- Closes a small quadcopter from below, holds its electronics and stands on the floor.
- Datum: craft centre on the floor, x left, y rearward, z up, mm.
- Plate underside: z = 21. The plate is 2 thick, and its side wings end at x = ±30. M2 screws come down at (±18.03, 0), (0, ±18.03), ending at z = 3, and at (±27.3, 0), (0, 33).
- On the first four sit two boards, turned 45°: the video board, 30 square at z = 5.8 to 11.8 (5 W), and the flight board, 30.6 square at z = 16.1 to 17.1. The video board's USB-C socket faces rear right at z = 6.9, for a right-angle plug of up to 12.35 x 6.5 that leaves downward, since a rotor stands before it; its status light shines out to the left at y = -17.9, z = 8.2. Their grommets end at z = 5.4.
- Propellers: 50.8 diameter at (±30.76, ±30.76), z = 7 to 12. Motor leads enter along the diagonals under the plate.
- Guard: M2 screws from below at (±27.3, 0), z = 14, and (0, ±28.5), z = 12. Its side arms hook round the housing's tips, at x = ±35.2 (z = 11.6) to ±35.8 (z = 16.6).
- Battery plug: 10.2 wide, y = 42 to 52, z = 15.8 to 21; pushed forward with 30 N.
- Antenna stem with 3.2 soft rings, from the rear at x = 0, z = 11.7.
- Camera lead: two 0.8 cables side by side, from the front at x = -3.4, z = 18.7.
- Capacitor: 5 diameter, lying along y = 22.2 to 30.2 at x = 0, z = 15 to 20.
- 20,000 a year.

Between the boards and the blades there is room for little more than a wall. I mould the tub in PA6, 1 mm thick, with a hollow of 27.1 mm radius round each propeller, which leaves 1.7 mm to the blade. The lower board gets 0.4 mm of air. The upper one is wider, so the wall is relieved to 0.7 mm there and clears it by 0.45 mm.

The long screws end below the tub's floor at z = 3.5, so I put the four feet under them, where they also take the threaded inserts. Seven slots in the floor and a notch under each arm let air through; cooling of the 5 W board is to be tested.

Two ribs, 1.4 mm thick, stand behind the battery plug and take its push. A keel under the tail holds the antenna in a 3 mm bore that squeezes its rings. That bore needs a slide, as does a small peephole in the side. The rest opens along z, with 0.6 degrees of draft on most walls.

The part in CadQuery (millimetres):

```python
"""Lower housing."""

from math import radians, sqrt, tan
import cadquery as cq

MOTOR_DIAGONAL = 87
MOTOR_XY = MOTOR_DIAGONAL / 2 / sqrt(2)
PLATE_Z, PLATE_T = 21, 2
TOP = PLATE_Z + PLATE_T
DRAFT = 0.6  # degrees, on most walls; the feet and a few recesses have more
PLAY = 0.2
ROTORS = {"front left": (1, -1, -1, 9), "rear left": (1, 1, 1, -18), "rear right": (-1, 1, -1, 74), "front right": (-1, -1, 1, 61)}
MOTORS = [(sx * MOTOR_XY, sy * MOTOR_XY) for sx, sy, _, _ in ROTORS.values()]
INSERT_D, INSERT_L = 3, 3
STACK_PITCH = 25.5  # the standard 25.5 x 25.5 M2 board pattern, turned by 45 degrees
STACK_R = STACK_PITCH / sqrt(2)
STACK = [(STACK_R, 0), (0, STACK_R), (-STACK_R, 0), (0, -STACK_R)]
WING_SCREW_X, TAIL_SCREW_Y = 27.3, 33
TAIL_Y = 50.6
WING_X = 30
GUARD_Z, GUARD_TOP, GUARD_LIP_Z = 7.3, 12, 10.7
WEB_R = 50.6
WEB_HALF = 5.6
END_SCREW_Y = 28.5
DECK_Z = 14  # underside of the housing's horns, nose and tail
SEAM = [(29.5, DECK_Z), (35.2, 11.6, 0.8), (35.8, 16.6)]  # where a side arm hooks round its horn
RAMP = [(31.3, TOP), (33.3, 19.5), SEAM[-1], (40, 13.5), (45, GUARD_TOP)]
GUARD_SCREWS = [(WING_SCREW_X, 0, DECK_Z), (-WING_SCREW_X, 0, DECK_Z), (0, END_SCREW_Y, GUARD_TOP), (0, -END_SCREW_Y, GUARD_TOP)]
WALL = 1
TUB_Z, TUB_X, TUB_Y, TUB_R = 3.5, 22.7, 24.3, 27  # TUB_R: the hollow round each propeller
FOOT_R, FOOT_HALF = 15.4, 4.1
BOSS_D, STACK_Z = 5, 5.4
NOSE_Y, TAIL_HALF = -34.5, 7
CHEEK = [(TAIL_HALF, -21), (11.9, -12.8), (9, -12.8)]
HORN_STEP_X, HORN_HALF = 28, 3.25
WINDOW_FROM, WINDOW_TO, WINDOW_Z = -1, 11, 14.4
WIRE_NOTCH_HALF, NOTCH_Z = 4, 18  # for the motor leads, under each arm
COAX_X, COAX_NOTCH_HALF = -3.4, 1.3  # for the camera's lead, in the nose
PEEP_Y, PEEP_Z, PEEP = -17.9, 8.2, (1.4, 1.2)  # the video board's status light shines through here
VENT_W, VENT_PITCH, VENT_LENGTHS = 1.4, 3, (11, 17, 22, 22, 22, 17, 11)
SERVICE_W, SERVICE_Z, SERVICE_ANGLE = 13, 10.5, 135  # opening for a right-angle USB-C plug in the video board
KEEL_HALF, KEEL_Y, GRIP_Y = 2.3, 38.6, 44.5
ANTENNA_Z = 11.7
STEM_BORE = 3
XT30 = (10.2, 10, 5.2)  # XT30U-M body; its pins are 5 apart
XT30_Y = 52
XT30_Z, XT30_PLAY = PLATE_Z - XT30[2], 0.05
XT30_SHOULDER_X, XT30_SHOULDER_T = 3.8, 1.4  # two ribs behind its body take the push of the pack's plug
BOARD_W = 30
FLIGHT_W = 30.6
GROMMET_L = 7.8
GROMMET_FLANGE = 2.9
FLIGHT_Z = STACK_Z + GROMMET_L + GROMMET_FLANGE
FLIGHT_GAP = 0.45  # from the flight board's edge to the housing, so that only the grommets touch it


def lean(height):
    """How far a drafted wall moves over that height."""
    return height * tan(radians(DRAFT))


def both_sides(half):
    """A closed outline from its half on +x."""
    return [*half, *((-p[0], *p[1:]) for p in reversed(half))]


def both_ends(part):
    """The part and its copy, turned by half a turn about z."""
    return part.union(part.rotate((0, 0, 0), (0, 0, 1), 180))


def outline(corners):
    """A flat sketch through corners (x, y) or (x, y, radius)."""
    anticlockwise = sum(a[0] * b[1] - a[1] * b[0] for a, b in zip(corners, [*corners[1:], corners[0]])) > 0
    points = [p[:2] for p in corners[::1 if anticlockwise else -1]]
    face = cq.Sketch().polygon([*points, points[0]])
    for x, y, *radius in corners:
        if radius:
            face = face.reset().vertices(cq.NearestToPointSelector((x, y))).fillet(radius[0])
    return face.reset()


def drafted(face, z0, z1, draft=DRAFT):
    """The face at height z0, narrowing toward z1."""
    return cq.Workplane("XY", origin=(0, 0, z0)).placeSketch(face).extrude(z1 - z0, taper=draft)


def oblong(x0, x1, y0, y1, *radius):
    return outline([(x0, y0, *radius), (x1, y0, *radius), (x1, y1, *radius), (x0, y1, *radius)])


def ramp_room():
    """All that lies over the ramp on +x."""
    return (
        cq.Workplane("XZ", origin=(0, WEB_HALF, 0))
        .spline(RAMP)
        .lineTo(WEB_R + 1, GUARD_TOP)
        .lineTo(WEB_R + 1, TOP + 1)
        .lineTo(RAMP[0][0], TOP + 1)
        .close()
        .extrude(2 * WEB_HALF)
    )


def prop_rooms(radius):
    """Cones that keep the housing clear of the four propellers."""
    room = cq.Solid.makeCone(radius + lean(PLATE_Z + 2), radius, PLATE_Z + 2, cq.Vector(0, 0, -1))
    return cq.Workplane("XY").pushPoints(MOTORS).eachpoint(lambda loc: room.moved(loc))


def tub(inset=0.0):
    """Tub, nose and tail as one solid; with an inset, the room in them."""
    body = drafted(oblong(inset - TUB_X, TUB_X - inset, inset - TUB_Y, TUB_Y - inset), PLATE_Z, TUB_Z + inset)
    if not inset:
        body = body.union(drafted(oblong(-HORN_STEP_X, HORN_STEP_X, -2 * WEB_HALF, 2 * WEB_HALF), PLATE_Z, DECK_Z))
    return body.cut(prop_rooms(TUB_R + inset)).union(
        drafted(oblong(inset - TAIL_HALF, TAIL_HALF - inset, NOSE_Y + inset, TAIL_Y - inset, 2 - inset), PLATE_Z, DECK_Z + inset)
    )


def horn():
    """The tip of a wing: it starts the ramp and drops into the guard's hook."""
    side = cq.Workplane("XZ", origin=(0, WEB_HALF, 0))
    profile = outline([(HORN_STEP_X - 1, PLATE_Z), (HORN_STEP_X - 1, DECK_Z), (SEAM[0][0] + 0.3, DECK_Z), (SEAM[1][0] - PLAY, SEAM[1][1] + 1.5 * PLAY, SEAM[1][2]),
                       (SEAM[2][0] + 0.77 - PLAY, TOP), (WING_X + PLAY + 0.1, TOP), (WING_X + PLAY + 0.05, PLATE_Z)])
    core = drafted(oblong(WING_X, 34, -2.1, 2.1), GUARD_LIP_Z, PLATE_Z).intersect(
        side.polyline([(WING_X - 1, GUARD_Z), (WING_X - 1, 19.5), (31.6, 19.5), (35, 15), (35, GUARD_Z)]).close().extrude(2 * WEB_HALF)
    )
    return (
        cq.Workplane("XZ", origin=(0, WEB_HALF, 0))
        .placeSketch(profile)
        .extrude(2 * WEB_HALF)
        .intersect(drafted(oblong(TUB_X, WEB_R, -HORN_HALF - 0.1, HORN_HALF + 0.1), TOP, GUARD_Z))
        .cut(ramp_room())
        .cut(core)  # cored from below
    )


def housing_windows():
    """Notches under the four arms: air and the motor leads go in here."""
    profile = outline([(-WIRE_NOTCH_HALF - 0.2, PLATE_Z + 1), (-WIRE_NOTCH_HALF, NOTCH_Z, 0.8), (WINDOW_FROM - 0.2, NOTCH_Z, 0.8), (WINDOW_FROM, WINDOW_Z, 1),
                       (WINDOW_TO - 1, WINDOW_Z, 1), (WINDOW_TO, 18.5, 4), (WINDOW_TO + 2, PLATE_Z + 1)])
    return (
        cq.Workplane(cq.Plane(origin=(10, 10, 0), xDir=(1, -1, 0), normal=(-1, -1, 0)))
        .placeSketch(profile)
        .extrude(-8)
        .mirror("XZ", union=True)
        .mirror("YZ", union=True)
    )


def flight_room():
    """A relief inside the tub's four hollow walls, from under the flight board up to the rim"""
    half = FLIGHT_W / 2 + FLIGHT_GAP + lean(PLATE_Z - FLIGHT_Z)
    return drafted(oblong(-half, half, -half, half, half - STACK_PITCH / 2), PLATE_Z, FLIGHT_Z - FLIGHT_GAP).rotate((0, 0, 0), (0, 0, 1), 45)


def service_opening():
    """A notch in the tub's lower edge. A rotor stands before it, so the craft is packed with a right-angle USB-C adapter, which leaves downward"""
    notch = drafted(oblong(BOARD_W / 2 - 1, BOARD_W / 2 + 4, -SERVICE_W / 2, SERVICE_W / 2), TUB_Z - 1, SERVICE_Z)
    return notch.rotate((0, 0, 0), (0, 0, 1), SERVICE_ANGLE)


def xt30_gate():
    """The notch in the tail's end wall."""
    return drafted(oblong(-XT30[0] / 2 - PLAY, XT30[0] / 2 + PLAY, TAIL_Y - 2 * WALL, TAIL_Y + 2), PLATE_Z, XT30_Z - XT30_PLAY)


def coax_notch():
    """The notch in the nose's end wall"""
    return drafted(oblong(COAX_X - COAX_NOTCH_HALF, COAX_X + COAX_NOTCH_HALF, NOSE_Y - 1, NOSE_Y + 2 * WALL), PLATE_Z + 1, NOTCH_Z, 3)


def peephole():
    """Through the tub's front left wall, along x."""
    return cq.Workplane("YZ", origin=(4.9, PEEP_Y, PEEP_Z)).rect(*PEEP).extrude(4).edges("|X").fillet(0.3)


def make_housing():
    floor, seat, shoulder = DECK_Z + WALL, XT30_Z - XT30_PLAY, XT30_Y - XT30[1] - XT30_PLAY
    housing = tub()
    for side in (1, -1):
        housing = housing.union(drafted(outline([(side * x, y) for x, y in CHEEK] + [(side * 5, CHEEK[0][1] + 3)]), PLATE_Z, DECK_Z))
    for part in (
        horn(),
        drafted(oblong(FOOT_R, TUB_X - 0.3, -FOOT_HALF, FOOT_HALF, 0.6), TUB_Z + 0.5, 0, 4),
        drafted(oblong(-FOOT_HALF, FOOT_HALF, FOOT_R, TUB_Y - 0.3, 0.6), TUB_Z + 0.5, 0, 4),
        cq.Workplane(obj=cq.Solid.makeCone(BOSS_D / 2, BOSS_D / 2 + 0.1, floor - GUARD_TOP, cq.Vector(0, END_SCREW_Y, GUARD_TOP))),
    ):
        housing = housing.union(both_ends(part))

    # keel that grips the antenna
    keel = (
        cq.Workplane("XZ", origin=(0, TAIL_Y - 0.3, 0))
        .placeSketch(outline(both_sides([(KEEL_HALF + 0.05, floor), (KEEL_HALF, ANTENNA_Z - KEEL_HALF, 2.1)])))
        .extrude(TAIL_Y - KEEL_Y)
    )
    keel_side = (
        cq.Workplane("YZ", origin=(-TAIL_HALF, 0, 0))
        .polyline([(KEEL_Y - 0.3, floor), (KEEL_Y + 2.5, GUARD_Z + 1), (TAIL_Y - 0.4, GUARD_Z + 1), (TAIL_Y - 0.3, floor)])
        .close()
        .extrude(2 * TAIL_HALF)
    )
    housing = housing.union(keel.intersect(keel_side))

    for room in (tub(WALL), housing_windows(), flight_room(), service_opening(), coax_notch(), peephole()):
        housing = housing.cut(room)

    # bosses, ribs
    housing = (
        housing
        .union(cq.Workplane("XY", origin=(0, 0, TUB_Z + WALL)).pushPoints(STACK).circle(BOSS_D / 2).extrude(STACK_Z - TUB_Z - WALL))
        .union(cq.Workplane(obj=cq.Solid.makeCone(BOSS_D / 2 + lean(PLATE_Z - floor), BOSS_D / 2, PLATE_Z - floor, cq.Vector(0, TAIL_SCREW_Y, floor))))
        .union(cq.Workplane("XY", origin=(0, TAIL_Y - 3.5, floor)).box(2 * TAIL_HALF - WALL, 5.2, seat - floor, centered=(True, True, False)))
    )
    for side in (1, -1):
        housing = housing.union(
            drafted(oblong(side * XT30_SHOULDER_X, side * (TAIL_HALF - WALL / 2), shoulder - XT30_SHOULDER_T, shoulder), floor, PLATE_Z)
        )
        housing = housing.union(
            drafted(oblong(side * 1.95, side * 2.7, TUB_Y + 0.3, END_SCREW_Y - INSERT_D / 2 - 0.4), floor, floor + 0.8)
        )  # chocks for the capacitor
    housing = housing.cut(xt30_gate())

    # way of the antenna's lead
    lead = (
        cq.Workplane("XZ", origin=(0, TAIL_Y, 0))
        .placeSketch(outline(both_sides([(STEM_BORE / 2 + 0.16, seat + 1), (STEM_BORE / 2 + 0.1, ANTENNA_Z - STEM_BORE / 2 - 0.1, 1.4)])))
        .extrude(TAIL_Y - KEEL_Y)
    )
    lead_side = (
        cq.Workplane("YZ", origin=(-TAIL_HALF, 0, 0))
        .polyline([(KEEL_Y + 0.3, seat + 1), (KEEL_Y + 2.9, GUARD_Z + 2), (GRIP_Y - 0.1, GUARD_Z + 2), (GRIP_Y, seat + 1)])
        .close()
        .extrude(2 * TAIL_HALF)
    )
    housing = housing.cut(lead.intersect(lead_side))
    housing = housing.cut(cq.Workplane("XZ", origin=(0, TAIL_Y, ANTENNA_Z)).circle(STEM_BORE / 2).extrude(TAIL_Y - GRIP_Y + 0.2))

    housing = housing.cut(both_ends(drafted(oblong(-2.6, 2.6, 20.9, TUB_Y - 1.6, 0.5), TUB_Z + WALL, WALL + 0.2, 2)))
    housing = housing.cut(both_ends(drafted(oblong(TUB_X, 24.6, -2.8, 2.8, 0.5), PLATE_Z, floor)))

    vents = cq.Workplane("XY", origin=(0, 0, TUB_Z))
    for k, length in enumerate(VENT_LENGTHS):
        vents = vents.moveTo((k - len(VENT_LENGTHS) // 2) * VENT_PITCH, 0).slot2D(length, VENT_W, 90)
    housing = housing.cut(vents.extrude(WALL))

    for x, y, z, depth in (*((x, y, STACK_Z, INSERT_L + 1) for x, y in STACK), (0, TAIL_SCREW_Y, PLATE_Z, INSERT_L + 2),
                           *((x, y, PLATE_Z if x else floor, PLATE_Z - z if x else floor - z) for x, y, z in GUARD_SCREWS)):
        housing = housing.cut(cq.Workplane("XY", origin=(x, y, z)).circle(INSERT_D / 2).extrude(-depth))
    return housing


result = make_housing()
```
